- Lets a hand lever lift the tail of a stool's lock plate, and takes the spring that presses the tail down.
- Datum: the column's axis, and the underside of the lock plate when level.
- Lock plate: hardened, 6 mm thick. Its tail is 30 mm wide and ends 50 mm out. It has two 3.1 mm holes, 19 mm apart and 38.5 mm out.
- Lever: 6.35 mm thick, running outward over the middle of the tail. At full pull its upper edge is 24 mm up, 51.5 mm out, and the plate must then be level. It must not be pinned to the plate: it only lifts.
- Spring: 18.5 mm outside, 2.25 mm wire, upright, 50 mm out, its lower end 29.5 mm up. It needs centring.
- Leg: a channel, open below, that the spring stands up into. At 51.5 mm out its lower edges are 20 mm up, and it is 21 mm wide inside. Nothing may touch it when the plate is level.
- Forces: 167 to 190 N from the spring, up to 350 N from the lever.
- 3,000 a year, indoors.

An arch over the lever meets both needs: the lever lifts it from inside and the spring sits on top. The hardened plate can't be bent up to form it, so it is a separate piece of 3.04 mm S355 sheet, laser cut, bent and blackened.

Two feet lie on the tail, with one rivet hole of 3.1 mm in each. They turn up through a bend of 4 mm inside radius into an upright 50 mm out, in line with the spring. The upright is 30 mm wide up to 18.5 mm, which is 1.5 mm below the leg's edges. Above that it narrows to 18 mm, to go up into the leg with about 1.5 mm free on each side.

The window is 8.4 mm wide, which leaves 1 mm on each side of the lever. Its top is 24 mm up, so the plate comes level just as the lever ends its travel. The 5.5 mm of metal above spans only 8.4 mm, so 350 N is a light load.

The spring stands on shoulders 29.5 mm up. A tang between them, 13.2 mm wide and 3.5 mm high, centres its 14 mm inside.

CAD program (OpenSCAD, mm):

```openscad
// Stirrup. The ear of the lock plate (the "ring" below), with two feet on its tail.
// The spring presses it down; the lever passes through with play, and only lifts it.

$fn = 96;
eps = 0.01;

rivet_play = 0.1;
ring_d = 62;
ring_t = 6;
// the ear is riveted on, since the hard ring is too thick to bend
tail_w = 30;
ear_r = 50;
ear_t = 3.04;
ear_bend = 4;
// heights from the ring's underside
ear_h = 24;
ear_top = 29.5;
ear_w = 18;
ear_step = 18.5;
window_w = 8.4;
foot_end = 33;
rivet_d = 3;
rivet_pitch = 19;
rivet_r = 38.5;
tang = 3.5;
spring_d = 18.5;
spring_wire = 2.25;
rivet_hole = rivet_d + rivet_play; // the standard hole for a DIN 660 rivet, which swells to fill it
ear_out = ear_r + ear_t / 2;
rivet_places = [for (side = [1, -1]) [side * rivet_pitch / 2, -rivet_r]];

top = ear_top + tang;
foot = ring_t + ear_t;

function unit(v) = v / norm(v);

// The arc of radius r that rounds corner p between its neighbours a and b.
function fillet(a, p, b, r) =
    let (
        u = unit(a - p),
        v = unit(b - p),
        w = unit(u + v),
        half_angle = acos(u * v) / 2,
        centre = p + w * r / sin(half_angle),
        middle = atan2(-w.y, -w.x),
        swing = sign(cross(u, v)) * (90 - half_angle),
        steps = ceil($fn * (180 - 2 * half_angle) / 360)
    )
    [for (i = [0 : steps])
        let (angle = middle + swing * (1 - 2 * i / steps))
        centre + r * [cos(angle), sin(angle)]];

// A flat outline through corners [x, y] or [x, y, radius].
module rounded(corners) {
    n = len(corners);
    points = [for (c = corners) [c[0], c[1]]];
    polygon([
        for (i = [0 : n - 1])
            each len(corners[i]) == 3
                ? fillet(points[(i + n - 1) % n], points[i], points[(i + 1) % n], corners[i][2])
                : [points[i]]
    ]);
}

// An arch over the lever, with shoulders and a tang for the spring.
module stirrup_outline(bottom) {
    pilot = spring_d / 2 - spring_wire - 0.4;
    half = [
        [window_w / 2, ear_h, 0.5],
        [window_w / 2, bottom],
        [tail_w / 2, bottom],
        [tail_w / 2, ear_step, 1],
        [ear_w / 2, ear_step, 1.5],
        [ear_w / 2, ear_top],
        [pilot, ear_top],
        [pilot - 1, ear_top + tang, 1]
    ];
    other_half = [
        for (i = [len(half) - 1 : -1 : 0])
            let (c = half[i])
            len(c) == 3 ? [-c[0], c[1], c[2]] : [-c[0], c[1]]
    ];
    rounded(concat(half, other_half));
}

module section() {
    rounded([
        [-foot_end, ring_t],
        [-ear_out, ring_t, ear_bend + ear_t],
        [-ear_out, top + eps],
        [ear_t - ear_out, top + eps],
        [ear_t - ear_out, foot, ear_bend],
        [-foot_end, foot]
    ]);
}

module arch() {
    rotate([90, 0, 0])
        linear_extrude(ring_d)
            stirrup_outline(0);
}

module stirrup() {
    difference() {
        intersection() {
            rotate([90, 0, 90])
                linear_extrude(2 * tail_w, center = true)
                    section();
            arch();
        }
        for (place = rivet_places)
            translate([place.x, place.y, ring_t - eps])
                cylinder(d = rivet_hole, h = ear_t + 2 * eps);
    }
}

stirrup();
```
